- Holds a mains cord inside a tool's end cap, so that a 60 N pull or a twist does not reach the cores' connections.
- Datum: the cord's axis.
- Cord: PVC sheath, 6.5 mm across.
- Cap: a flat saddle 4 mm wide touches the cord 3.25 mm from its axis. Behind it the cap's round wall, 21.9 mm in radius about the cap's own axis, which runs 15.5 mm from the cord's on the side away from the saddle, lies about 5.5 mm from the cord's axis at each screw.
- Two tapping screws, 2.2 × 9.5 mm, come through that wall from outside, 12.4 mm apart across the cord. Their heads seat 7.7 mm from the axis.
- The squeeze must not depend on how hard the screws are driven, and the screws must not touch the sheath.
- Live cores lie close by. Volume: 5,000 a year.

Screws driven by feel would crush one cord and leave the next one loose. This bridge therefore has two feet that stand on the cap's wall, and their length fixes the gap: the sheath is squeezed from 6.5 to 5.4 mm.

- Two ribs, 1.2 mm wide at the base and at a pitch of 3.4 mm, bite into the sheath. Their round notches, 3.5 mm in radius, spread the grip against twist.
- The feet are 5.2 mm across and leave 7.2 mm between them for the cord. They enclose the screws, which cut their own thread in 1.75 mm pilot holes.
- The back plate is 2.2 mm thick and bends little under the squeeze.

Glass-filled PA6 keeps its shape under lasting load, and the V0 grade suits the live cores nearby. Everything draws one way, so it moulds in two plain halves. The 60 N hold is not calculated and must be tested.

The part in build123d (millimetres):

```python
"""Cord clamp. A bridge whose two notched ribs squeeze the cord on the saddle.

z = 0 is the back plate's outer face, and Z points to the saddle; the cord's axis runs along Y at z = 5.45.
"""

from math import radians, tan
from build123d import *

DRAFT = 0.6
WALL, ROOT = 2.2, 0.6
LIP_R = 22.95
LIP_H = 3
CAP_R = 24.3
CAP_L = 29
CAP_FLOOR = CAP_L - WALL
CORD_D, CORD_X = 6.5, 15.5
CLAMP_Z = 20
CLAMP_PITCH = 12.4
CLAMP_GAP, CLAMP_RIB, CLAMP_RIB_PITCH, CLAMP_W, CLAMP_T, CLAMP_PILOT = 5.4, 1.2, 3.4, 5.2, 2.2, 1.75


def lean(length, angle=DRAFT):
    return length * tan(radians(angle))


def turned(points, rounds=None):
    """A solid of revolution about Z from (radius, z) corners; rounds: {corner's index: radius}."""
    with BuildPart(mode=Mode.PRIVATE) as body:
        with BuildSketch(Plane.XZ) as section:
            Polygon(*points, align=None)
            for corner, radius in (rounds or {}).items():
                fillet(section.vertices().sort_by_distance(points[corner])[0], radius)
        revolve(axis=Axis.Z)
    return body.part


def peg(d, start, end, angle=DRAFT, edge=0):
    """A drafted round along Z, d across at start, narrowing toward end, where its edge may be rounded."""
    return turned([(0, start), (d / 2, start), (d / 2 - lean(abs(end - start), angle), end), (0, end)], edge and {2: edge})


def cap_room():
    inner_r, socket_r = CAP_R - WALL, LIP_R + 0.12
    return turned([(0, 0), (socket_r, 0), (socket_r - lean(LIP_H), LIP_H + 0.3), (inner_r, LIP_H + 0.3),
                   (inner_r - lean(CAP_FLOOR - LIP_H), CAP_FLOOR), (0, CAP_FLOOR)], {4: ROOT})


CLAMP = Pos(CORD_X - CORD_D / 2 - CLAMP_T, 0, CLAMP_Z) * Plane.YZ.location

notch_r, top = (CLAMP_PITCH - CLAMP_W) / 2 - 0.1, CLAMP_T + 2 * CORD_D
with BuildPart() as clamp:
    with BuildSketch(Plane.XY.offset(CLAMP_T)), GridLocations(0, CLAMP_RIB_PITCH, 1, 2):
        Rectangle(CLAMP_PITCH, CLAMP_RIB)
    extrude(amount=CORD_D / 2, taper=2)
    with Locations((0, 0, CLAMP_T + CORD_D - CLAMP_GAP + notch_r)):
        Cylinder(notch_r, CLAMP_W, rotation=(90, 0, 0), mode=Mode.SUBTRACT)
    with BuildSketch():
        SlotCenterToCenter(CLAMP_PITCH, CLAMP_W + 0.4)
    extrude(amount=CLAMP_T, taper=DRAFT)
    with GridLocations(CLAMP_PITCH, 0, 2, 1):
        add(peg(CLAMP_W, CLAMP_T, top))
        add(peg(CLAMP_PILOT, CLAMP_T + 0.1, top, 0), mode=Mode.SUBTRACT)
    add(CLAMP.inverse() * cap_room(), mode=Mode.INTERSECT)

result = clamp.part
```
